When a robot's lower arm leans too far back, an iron ear on it lands on the turret, and this buffer lies between them. Its seat is a cast face 64 mm long and 28 mm wide, beside the shoulder hub, with its ends rounded by 6 mm and its outer long edge by 3. The ear's edge is about 21 mm thick, 17 of it flat, lies parallel to the seat 12 mm above it at contact, and covers the seat from 2 to 23 mm in from the outer long edge. In normal work the arm halts nearly 5 mm short. In a fault the ear arrives at 0.25 m/s, and the drive's peak torque of 12,500 N m on a 171 mm lever can follow it with 73 kN. Grease, warm water and detergent reach the place. We build 300 robots a year.

The gap at contact sets the thickness at 12 mm. The pad is 56 × 26 mm, so it covers the ear's whole 21 mm thickness and still fits the 28 mm seat beside the hub. Its rim runs 2 mm over the seat's rounded edges, where the adhesive fills the gap. Corners have a 4 mm radius, so that they don't start to peel.

NBR stands the grease, and a plain block can be cut from sheet with no mould. It is bonded to the seat, because a screw head would take the blow.

The rubber can't carry the full fault load: 73 kN on 56 × 17 mm is 77 MPa. It softens the first touch, after which the iron behind it carries the force. The pad has to be inspected, and probably replaced, after such a crash.

CAD program (CadQuery, mm):

```python
"""Rear stop pad."""

import cadquery as cq

PAD_RUBBER = 12

result = (
    cq.Workplane("XY")
    .rect(56, 26)
    .extrude(PAD_RUBBER)
    .edges("|Z")
    .fillet(4)
)
```
